The fixed side of a motor's holding brake: a plate on which springs press the rotating friction disc.

- The disc bears on it with a ring of 60 to 71 mm diameter and a force of 327 N, and tries to turn it with 3.8 N m.
- Three ground posts, 6 mm across with room for M3 screws, support it on a 39 mm radius, 120 degrees apart.
- In front of the disc's face 7.3 mm are free, screw heads included, but only 4.7 mm midway between two of the posts, where the motor's three leads cross. The room is 85 mm across.
- A 31 mm toothed hub turns in the middle, and the fitter must see it enter the disc through this plate.
- The face must be flat, since it helps to set a 0.2 mm air gap.
- Damp air is possible. The yearly need is 10,000.

A flat steel ring does this job. I blank it from 3 mm DC01 strip and grind both faces down to 2.8 mm, because a blanked ring is never flat enough for a 0.2 mm gap. With M3 heads it takes 5.8 of the 7.3 mm. Over the leads there are no heads, and it takes 2.8 of the 4.7 mm. Zinc plating protects it.

The outside is 84 mm, to carry the posts. The bore is 46 mm: well inside the lining, and wide enough to leave a 7.5 mm ring of view round the hub.

The three 3.4 mm holes stand only 1.3 mm from the rim. A punch would bulge the edge there, so they are drilled.

Between two screws the ring is a beam about 68 mm long and 19 mm wide. A third of the force, with built-in ends, bends it about 0.012 mm. The lining presses about 6 mm inside the screw circle and twists it too. If the posts did nothing to stop that, the ring would give about 0.04 mm in all midway between them, a fifth of the air gap, so the gap under load should be measured.

CAD program (CadQuery, mm):

```python
"""Brake plate."""

from math import cos, radians, sin
import cadquery as cq

CLEAR = {2: 2.4, 2.5: 2.9, 3: 3.4, 4: 4.5}
BRAKE_D = 84
FIXED_PLATE_T = 2.8
FIXED_PLATE_BORE = 46
SLEEVE_R = 39
SLEEVE_ANGLES = (30, 150, 270)


def polar(r, angle):
    return r * cos(radians(angle)), r * sin(radians(angle))


def circle_of(r, angles):
    return [polar(r, a) for a in angles]


def washer(outside, bore, length):
    return cq.Workplane("XY").circle(outside / 2).circle(bore / 2).extrude(length)


plate = washer(BRAKE_D, FIXED_PLATE_BORE, FIXED_PLATE_T).cut(
    cq.Workplane("XY")
    .pushPoints(circle_of(SLEEVE_R, SLEEVE_ANGLES))
    .circle(CLEAR[3] / 2)
    .extrude(FIXED_PLATE_T)
)

result = plate
```
